The core of a two-jaw robot gripper holds its motor, its rails and its covers in line, measured here from the motor's flange face on the tool's axis. The motor comes from above with a 22 mm pilot and M2.5 threads on a 23 mm square, inside a square tube of 34.9 mm that stands on the same level and has M2 threads in its left and right walls, 2.5 mm up at y ±8. Two miniature rails, 7 mm wide, lie along x at y ±12.5 with their backs 5.5 mm down and M2 screws at x ±7.5; their distance sets the mesh of the racks with the motor's pinion, and each jaw pushes with up to 15 N, 51 mm below the rail's back. A housing, 45 x 50 mm outside and 42 x 47 inside, closes the gripper from below and is held by M3 screws in front and behind, 3 mm down. Fifty a year are needed.

Everything that must line up is cut into one piece of 6061, 11.5 mm thick. Above the motor's face a 5 mm band, 45 x 50 mm, surrounds the square tube, and four M2 screws pass through it into the tube. Below, the plate steps in to 41.9 x 46.9 mm, so the housing slides over it and ends flush with the band.

The rails lie in grooves 7.1 mm wide and 1 mm deep. The grooves set their distance, so the racks mesh without adjustment.

The motor's screws come from below and lie under the rails. Their counterbores leave 2.9 mm under the heads, which then lie sunk 0.1 mm into the groove's floor. The motor must therefore be fixed before the rails.

A jaw's 15 N tips its rail with 15 x 0.051 = 0.77 N m, at most 51 N on a rail screw 15 mm from its partner. The M2 threads run through the full depth below the motor's face. The plate is milled and anodised.

The part in CadQuery (millimetres):

```python
"""Gripper plate. The band's upper face is on z = 0, so the motor's flange face lies at z = -5."""

from math import ceil, radians, tan
import cadquery as cq


def square_of(side, other=None):
    return [(i * side / 2, k * (other or side) / 2) for i, k in ((1, 1), (-1, 1), (-1, -1), (1, -1))]


PITCH = {2: 0.4, 2.5: 0.45, 3: 0.5, 4: 0.7, 5: 0.8, 6: 1.0}
CLEARANCE = {2: 2.2, 2.5: 2.9, 3: 3.4, 4: 4.5, 5: 5.5, 6: 6.6}
COUNTERBORE = {2: 4.3, 2.5: 4.8, 3: 6, 4: 8, 5: 9.5}
DRILL_POINT = 140
LEAD = 0.3  # chamfer on spigots and small bores
MOTOR_28 = dict(holes=23, screw=2.5, floor=2.9, pilot=22)
SLEEVE = 34.925
SLEEVE_R = 3
SLEEVE_PLAY = 0.3
GRIP_X = 45
GRIP_Y = 50
GRIP_R = 4
GRIP_BAND = 5
GRIP_T = 11.5
RAIL_GROOVE, RAIL_PLAY = 1, 0.1  # the grooves set the rails, and a lip sets each rack on its carriage, so that the mesh needs no adjusting
BAND_SCREWS = (-8, 8)
HOUSING_WALL = 1.5
HOUSING_SCREW_DROP = 3
STEP_X, STEP_Y = GRIP_X - 2 * HOUSING_WALL - 0.1, GRIP_Y - 2 * HOUSING_WALL - 0.1
RAIL = dict(w=7, pitch=15, y=12.5)
RAIL_HOLES = square_of(RAIL["pitch"], 2 * RAIL["y"])


def rounded_block(x, y, r, depth):
    """A block with rounded corners, down from z = 0."""
    return cq.Workplane("XY").rect(x, y).extrude(-depth).edges("|Z").fillet(r)


def drill_tip(d):
    return d / 2 / tan(radians(DRILL_POINT / 2))


def thread_depth(d, screw_in):
    return ceil(2 * (screw_in + 1.5 * PITCH[d])) / 2


def tapped(d, screw_in, y, z):
    """A blind thread for a screw that goes in so far, from a face at y towards the middle."""
    depth = thread_depth(d, screw_in)
    drill = d - PITCH[d]
    drill_end = y - depth - 2 * PITCH[d]
    return (
        cq.Workplane("YZ", origin=(0, 0, z))
        .polyline([
            (y, 0),
            (y, d / 2),
            (y - depth, d / 2),
            (y - depth, drill / 2),
            (drill_end, drill / 2),
            (drill_end - drill_tip(drill), 0),
        ])
        .close()
        .revolve(360, (0, 0, 0), (1, 0, 0))
    )


m = MOTOR_28
pocket_floor = cq.Workplane("XY", origin=(0, 0, -GRIP_BAND))
underside = cq.Workplane(cq.Plane((0, 0, -GRIP_T), (1, 0, 0), (0, 0, -1)))

plate = (
    rounded_block(GRIP_X, GRIP_Y, GRIP_R, GRIP_BAND)
    .union(rounded_block(STEP_X, STEP_Y, GRIP_R - HOUSING_WALL, GRIP_T))
    .cut(rounded_block(SLEEVE + SLEEVE_PLAY, SLEEVE + SLEEVE_PLAY, SLEEVE_R, GRIP_BAND))
    .faces(">Z or <Z").edges().chamfer(LEAD)
)

rail_grooves = (
    cq.Workplane("XY", origin=(0, 0, -GRIP_T))
    .pushPoints([(0, RAIL["y"]), (0, -RAIL["y"])])
    .rect(GRIP_X, RAIL["w"] + RAIL_PLAY)
    .extrude(RAIL_GROOVE)
)
plate = plate.cut(rail_grooves)

plate = (
    plate.copyWorkplane(pocket_floor)
    .pushPoints([(0, 0)])
    .cskHole(m["pilot"], m["pilot"] + 2 * LEAD, 90)
)
plate = (
    plate.copyWorkplane(underside)
    .pushPoints(square_of(m["holes"]))
    .cboreHole(CLEARANCE[m["screw"]], COUNTERBORE[m["screw"]], GRIP_T - GRIP_BAND - m["floor"], GRIP_T - GRIP_BAND)
)
plate = (
    plate.copyWorkplane(underside)
    .pushPoints(RAIL_HOLES)
    .hole(2, GRIP_T - GRIP_BAND)
)

band_screws = (
    cq.Workplane("YZ")
    .pushPoints([(y, -GRIP_BAND / 2) for y in BAND_SCREWS])
    .circle(CLEARANCE[2] / 2)
    .extrude(GRIP_X / 2, both=True)
)
housing_screw = tapped(3, 4.5, STEP_Y / 2, -GRIP_BAND - HOUSING_SCREW_DROP)
plate = plate.cut(band_screws).cut(housing_screw).cut(housing_screw.mirror("XZ"))

result = plate
```
